A gloved finger frees a pair of locked clamp pliers by lifting the tail of this lever with no more than 80 N. It lies in a handle whose walls are 9.4 mm apart and whose inner floor is flat from 17 mm behind the lever's 3.5 mm rivet, on a line that passes 4.1 mm below that rivet and falls 4.5° rearward, with 2.5 mm radii where it meets the walls; ahead of the flat it curves down, away from the lever, on a 102 mm radius, and the handle ends 82 mm behind the rivet. Between the lever and the other handle, whose underside is 16.7 mm above the rivet when locked, sits a 5 mm thick link, pivoted on a 6.5 mm rivet 25.5 mm ahead and 1.1 mm below, which needs to be kept in the middle and whose hump rests on the lever about 11 mm behind the rivet, needing some 600 N to be pushed off; 60,000 a year, oiled now and then.

The ratio decides the length. The tail ends 102 mm behind the rivet and stands 20 mm clear of the handle for the finger, whose middle thus pulls at about 92 mm. With the hump at 11 mm, 72 N lifts about 600 N, within the 80 N.

The hump needs a flat floor to roll on, and the lever needs depth against bending, so it is a light channel: 1.2 mm C45, pressed and hardened. At 9 mm wide it has 0.2 mm a side in the handle, and its floor lies on the flat of the handle's own, which supports it just behind the locked hump.

The side walls run forward past the floor as two prongs. They stand 6.6 mm apart and keep the link's eye central, which saves two spacers. The floor begins only 4.5 mm ahead of the rivet, so that this short toe stays clear of the handle's back through 25° of lift, where the prongs' lower edges stop in the rounded corners of that back.

The model, in OpenSCAD:

```openscad
/*
Release lever. Lifting its tail raises its floor under the link's hump; its prongs then stop on the handle's back.

The rivet is at E, not at the origin; x runs rearward, y toward the other handle, and z = 0 is the middle plane.
*/

$fn = 96;
ARC_STEPS = 24;  // segments in each rounded corner of an outline

E = [50.5, -26.2];  // centre of the lever's rivet
PLAY = 0.2;  // on the rivet's shank, and on each side of the lever
SHEET = 2;
BACK_CENTRE = [59, -133.3];
BACK_R = 100;
BACK_FALL = -4.5;
HANDLE_W = 6.7;
LEVER_T = 1.2;
LEVER_W = HANDLE_W - SHEET - PLAY;
LEVER_R = 2.3;
LEVER_EDGE = [[46, -35, 0], [46, -27.2, 1.5], [28.5, -24.5, 2], [29.5, -20.3, 2], [69, -16, 20], [88, -18, 60], [116, -25.7, 150],
              [152.7, -33, 5], [151.7, -45, 0]];
LEVER_RIVET = [3.5, 5, 1.2, 2 * HANDLE_W];
LEVER_HOLE = LEVER_RIVET[0] + PLAY;

function xy(corner) = [corner[0], corner[1]];
function unit(v) = v / norm(v);

// The points of a corner at p, rounded by r, between its neighbours a and b.
function rounded(a, p, b, r) =
    r == 0 ? [p] :
    let (
        u = unit(a - p),
        v = unit(b - p),
        half = acos(u * v) / 2,
        inward = unit(u + v),
        centre = p + inward * r / sin(half),
        middle = atan2(-inward[1], -inward[0]),
        sweep = sign(cross(u, v)) * (180 - 2 * half)
    )
    [for (i = [0:ARC_STEPS])
        let (t = middle + sweep * (0.5 - i / ARC_STEPS))
        centre + r * [cos(t), sin(t)]];

// A profile from corners [x, y, radius], listed clockwise.
module outline(corners) {
    n = len(corners);
    polygon([for (i = [0:n - 1])
        each rounded(xy(corners[(i + n - 1) % n]), xy(corners[i]), xy(corners[(i + 1) % n]), corners[i][2])]);
}

// Square to the moving handle's back where it rises at this angle: x runs along the back, y inward.
module back_plane(angle) {
    translate(BACK_CENTRE)
        rotate(angle)
            translate([0, BACK_R])
                children();
}

// A rounded rectangle that reaches from back to belly along x, less a wall all round.
module lever_section(wall = 0) {
    back = SHEET;
    belly = 35;
    r = LEVER_R - wall;
    translate([(back + belly) / 2, 0])
        offset(r = r)
            offset(delta = -r)
                square([belly - back - 2 * wall, 2 * (LEVER_W - wall)], center = true);
}

module lever_hull() {
    back_plane(BACK_FALL)
        rotate([90, 0, 90])
            linear_extrude(height = 180, center = true)
                difference() {
                    lever_section();
                    lever_section(LEVER_T);
                }
}

module edge() {
    linear_extrude(height = 30, center = true)
        outline(LEVER_EDGE);
}

module rivet_hole() {
    translate(E)
        cylinder(d = LEVER_HOLE, h = 30, center = true);
}

module lever() {
    difference() {
        intersection() {
            lever_hull();
            edge();
        }
        rivet_hole();
    }
}

lever();
```
